- Job: the fixed end stop of a welding robot's main joints, used at five places. It carries a urethane ring that a lug on the neighbouring link runs against.
- Datum: the face of the casting, iron or aluminium. The pin sits in a reamed 16 mm hole that goes right through, at least 30 mm deep.
- Ring: bore 16 mm, outside 28 mm, 14 mm high, lying on the face. It must not slip off.
- Room above the face: 18 mm.
- Load: 18.5 kN sideways at the drive's peak torque, between 8 and 14 mm above the face, without lasting bend.
- Overrun at full speed: about 470 J. The pin may be ruined but must not shear, and must come out from the back.
- Oil and dust around it.
- 1,500 a year.

The load acts on average 11 mm above the face, so the pin sees 18.5 kN × 11 mm = 203 N m. A 16 mm section has 402 mm³, which gives 506 MPa. That rules out plain carbon steel, so I turn it from quenched and tempered 42CrMo4. This steel also bends a good way before it breaks: shearing 201 mm² takes roughly 120 kN. How far it bends in an overrun is still to be tested.

The shank is 16.04 mm over its whole length, a 0.04 mm press fit, and reaches 26 mm into the hole. With no thread or shoulder below the face, a punch from behind drives it out. Above the face it runs 14 mm through the ring and ends in a head 19 mm across and 2 mm thick, which keeps the ring on. If the ring is squeezed until the load reaches this head, 15 mm up, the stress is 690 MPa, still elastic. Both ends have 0.8 mm chamfers, and the lower one leads the pin into its hole.

The model, in CadQuery:

```python
"""Stop pin."""

import cadquery as cq

BUFFER_H = 14
STOP_PIN = 16
STOP_PIN_FIT = 0.04
STOP_PIN_SEAT = 26
STOP_PIN_HEAD = (19, 2)

head = cq.Workplane("XY", origin=(0, 0, BUFFER_H)).circle(STOP_PIN_HEAD[0] / 2).extrude(STOP_PIN_HEAD[1])

pin = (
    cq.Workplane("XY", origin=(0, 0, -STOP_PIN_SEAT))
    .circle((STOP_PIN + STOP_PIN_FIT) / 2)
    .extrude(STOP_PIN_SEAT + BUFFER_H)
    .union(head)
    .faces("<Z or >Z")
    .edges()
    .chamfer(0.8)
)

result = pin
```
